The side plate of a rover's track is too thin to hold the drive shaft's outer bearing. This part carries the bearing on the plate. Heights are from the floor of a recess in the plate.

1. The recess is 35.02 mm in diameter and 1 mm deep, with four 3.4 mm holes on a 27 mm circle. Fixing is from the far side.
2. Bearing: 12 x 21 x 5 mm, sealed, occupying heights 5.5 to 10.5 mm. It is pressed on the shaft and must slide out by hand with it.
3. The shaft needs 0.4 mm of free movement toward the plate.
4. The 12 mm shaft end reaches down to height 4.5 mm.
5. A wheel with a 40 mm bore turns round the part from height 9.5 mm upward.
6. Radial load: 230 N.
7. 120 a year, in damp and grit.

Everything that matters here is concentric, so the part is turned from 6061 bar. The 35 mm outside, held to h6, locates in the recess, and the bearing seat shares its axis. It also leaves 2.5 mm all round inside the turning wheel.

The seat is 21.02 mm in diameter, so the outer ring slides. It is 5.4 mm deep for a 5 mm bearing, which provides the 0.4 mm of end movement. Below it a 16 mm bore leaves a shoulder for the outer ring and clears the shaft end. Total length is 10.5 mm, level with the bearing's face.

Four M3 threads run through the wall on the 27 mm circle. They leave about 1.5 mm of metal to the seat and 2.5 mm to the outside. The load itself is light: 230 / (21 x 5) = 2.2 MPa on the seat.

CAD program (CadQuery, mm):

```python
"""Bearing housing. Origin: on the face that lies in the outer plate's recess."""

import cadquery as cq

M3 = 3
RING_SLIP = 0.02  # play of the ball bearings' outer rings in their seats
BELT_W = 41
PLATE_T = 3
TRACK_GAP = BELT_W - 2 * PLATE_T  # between the two plates
SEAT_D, SEAT_L = 21, 5  # 6801
BEARING_SPAN, SHOULDER_D, END_PLAY = 21, 16, 0.4
FLANGE_L = (TRACK_GAP - BEARING_SPAN + SEAT_L) / 2
HOUSING_D, HOUSING_PCD, HOUSING_SINK = 35, 27, 1  # it is piloted in a recess of the outer plate
HOUSING_L = FLANGE_L + HOUSING_SINK

seat, bore = HOUSING_L - SEAT_L - END_PLAY, (SEAT_D + RING_SLIP) / 2


def proud(edge):
    """Every edge but the hollow one at the bottom of the bearing seat."""
    return abs(edge.Center().z - seat) > 0.01 or edge.radius() < bore - 0.01


housing = (
    cq.Workplane("XY")
    .circle(HOUSING_D / 2)
    .extrude(HOUSING_L)
    .faces(">Z")
    .workplane()
    .cboreHole(SHOULDER_D, 2 * bore, HOUSING_L - seat)
    .edges("%CIRCLE")
    .filter(proud)
    .chamfer(0.3)
    .faces(">Z")
    .workplane()
    .polarArray(HOUSING_PCD / 2, 0, 360, 4)
    .hole(M3)
)

result = housing
```
